Dirty air in a robot vacuum crosses from a floating brush housing to a fixed dust bin. This part seals that gap.

Take the rear face of a fixed frame as datum. The frame is 1.6 mm thick with an opening of 48 × 18 mm. The housing's spout ends 11 mm ahead of the datum. It is 49.2 × 19.2 mm outside, 46 × 16 mm inside, and its middle rests 4 mm below that of the frame. As the housing floats, the spout rises 7.8 mm and sinks 2.1 mm. The bin's flat wall stands 2.7 mm behind the datum, tilted 1.2 degrees to the frame. Its inlet, 46.8 × 16.8 mm, lies in line with the frame's opening. The bin slides down past it each time it is emptied.

The housing weighs little, so resistance to its motion must stay near 2 N. The air carries dust, hair and some damp, and a blocked intake brings full fan suction, up to 25 kPa. One per robot, 100,000 a year.

The motion is large for an 11 mm gap, so the part must be very soft. I press it from silicone of 30 Shore A.

It has four zones in one piece. A cuff, slightly smaller than the spout, stretches over it. One fold, with a wall of about 0.6 mm and its crest 8 mm outside the passage (at the sides 6.8 mm beyond the neck and 5.6 mm beyond the cuff), takes up the movement. A neck 0.4 mm oversize on width and height grips the frame's opening. Last, a flared lip reaches about 0.4 mm past the bin's wall line, so it stays pressed there. The lip is tilted 1.2 degrees to lie parallel to that wall.

The part is moulded with its cuff 4 mm low, as the spout rests, so the fold is unstrained there. The float then shears it 7.8 mm upward and 2.1 mm downward.

The outer mould opens in halves first, and then the collar strips off its core. The core's bulge inside the fold is 165 mm round and the cuff 127 mm, so the cuff stretches by 30%, which soft silicone bears. I estimate 2 N at full lift. At a blocked intake the fold alone is too weak. Its flanks are about 7.5 mm wide. With a modulus of 1.1 MPa, their stiffness in bending alone would let them give by 0.025 × 7.5⁴ / (384 × 1.1 × 0.6³/12) = 10 mm at 25 kPa, more than their width. Such limp flanks can't hold the crest out, so the fold alone would be sucked into the passage. I therefore put a ring of 1.2 mm stainless spring wire, butt-welded, 59.2 × 29.2 mm outside with corners of 9.6 mm radius, in the crest of the fold, where it just clears both flanks. The suction on the fold's length of 9 mm loads the ring with about 0.025 × 9 = 0.23 N a millimetre. Even if its long sides were hinged at their ends, they would give by only 5 × 0.23 × 58⁴ / (384 × 190,000 × 0.102) = 1.7 mm. With the crest held, the flanks stretch like a skin between ring and seats: the widest, below the neck, is 10 mm wide and 0.5 mm thick, and bulges by about ∛(3 × 0.025 × 10⁴ / (64 × 1.1 × 0.5)) = 2.8 mm, which leaves the passage open. The ring lies loose, so that the wall can slide over it as the spout lifts; glued in, it would stretch the fold. It is 160 mm round and goes in through the cuff, which stretches no further for it than for the core. My 2 N is for the collar without the ring, which adds some friction. Once the ring is in, cuff and neck are bonded to their seats with neutral-cure silicone adhesive, as the suction pulls on both. The ring is a separate piece, so the model below shows the collar alone.

The force at full lift with the ring in place, and whether the fold with its ring holds its shape at a blocked intake, are to be tested.

The part in FreeCAD (millimetres):

```python
"""Suction collar. z = 0 is the frame's rear face, at the middle of its opening; +z points ahead to the housing, and +y is up."""

import FreeCAD as App
import Part
from FreeCAD import Vector

DRAFT = 0.6
PORT, PORT_Y = (46.0, 16.0, 32.0), 34.5  # width, height, middle
BIN = (-62.0, 54.0, 48.0, 97.5)
BIN_INLET = (*PORT[:2], 36.0)
MOUTH_FRAME = (72.0, 27.5, 1.6)
BAY_Y = BIN[2] - 2.8


def rect(x0, x1, y0, y1, r, grow=0.0):
    """A rectangle between these limits, with corners of radius r, grown all round."""
    x0, x1, y0, y1, r = x0 - grow, x1 + grow, y0 - grow, y1 + grow, r + grow
    up = Vector(0, 0, 1)
    return Part.Wire([
        Part.makeLine(Vector(x0 + r, y0, 0), Vector(x1 - r, y0, 0)),
        Part.makeCircle(r, Vector(x1 - r, y0 + r, 0), up, 270, 360),
        Part.makeLine(Vector(x1, y0 + r, 0), Vector(x1, y1 - r, 0)),
        Part.makeCircle(r, Vector(x1 - r, y1 - r, 0), up, 0, 90),
        Part.makeLine(Vector(x1 - r, y1, 0), Vector(x0 + r, y1, 0)),
        Part.makeCircle(r, Vector(x0 + r, y1 - r, 0), up, 90, 180),
        Part.makeLine(Vector(x0, y1 - r, 0), Vector(x0, y0 + r, 0)),
        Part.makeCircle(r, Vector(x0 + r, y0 + r, 0), up, 180, 270),
    ])


def centred(w, h, r, at=(0, 0), grow=0.0):
    return rect(at[0] - w / 2, at[0] + w / 2, at[1] - h / 2, at[1] + h / 2, r, grow)


MOUTH_PLACE = (App.Placement(Vector(0, BAY_Y, 5), App.Rotation(Vector(1, 0, 0), -DRAFT))
               * App.Placement(Vector(0, 0, BIN_INLET[2] - 5), App.Rotation()))
NECK, COLLAR_LIP = 1.2, 3.05
LIP_PLACE = App.Placement(Vector(0, 0, -COLLAR_LIP), App.Rotation(Vector(1, 0, 0), 2 * DRAFT))  # the lip ends parallel to the bin's wall, which leans the other way
FOLD, FOLD_WALL, FOLD_CREST = 8.0, 0.6, 0.6  # deep and thin, so that the housing floats under its own weight; a loose wire ring holds its crest out


def collar_body(inside):
    """A cuff on the housing's port, a fold that takes up the float, a neck in the mouth frame and a lip that presses on the bin.
    inside: 0 for its outside, 1 for its passage."""
    t, cuff, drop = MOUTH_FRAME[2], MOUTH_PLACE.Base.y - PORT_Y, PORT[2] - BIN_INLET[2]
    # along the passage, how far above its end (negative is below), and how much larger than the port outside and inside
    crest = [((cuff + t + s * FOLD_CREST) / 2, drop / 2, FOLD, FOLD - FOLD_WALL) for s in ((0,) if inside else (1, -1))]
    stations = [(cuff + 4, drop, 2.6, 1.35), (cuff - 0.3, drop, 2.4, 1.3), *crest, (t + 0.2, 0, NECK, 0.1), (-0.2, 0, NECK, 0)]

    def outline(y, *grow):
        return centred(*PORT[:2], 3, (0, y), grow[inside])

    wires = [outline(*size).translated(Vector(0, 0, z)) for z, *size in stations]
    wires.append(outline(0, 4.2, 3.1).transformed(LIP_PLACE.toMatrix()))
    return Part.makeLoft(wires, True, True)


def make_suction_collar():  # soft silicone, 30 Shore A; cuff and neck are bonded to their seats
    return collar_body(0).cut(collar_body(1))


result = make_suction_collar()
Part.show(result)
```
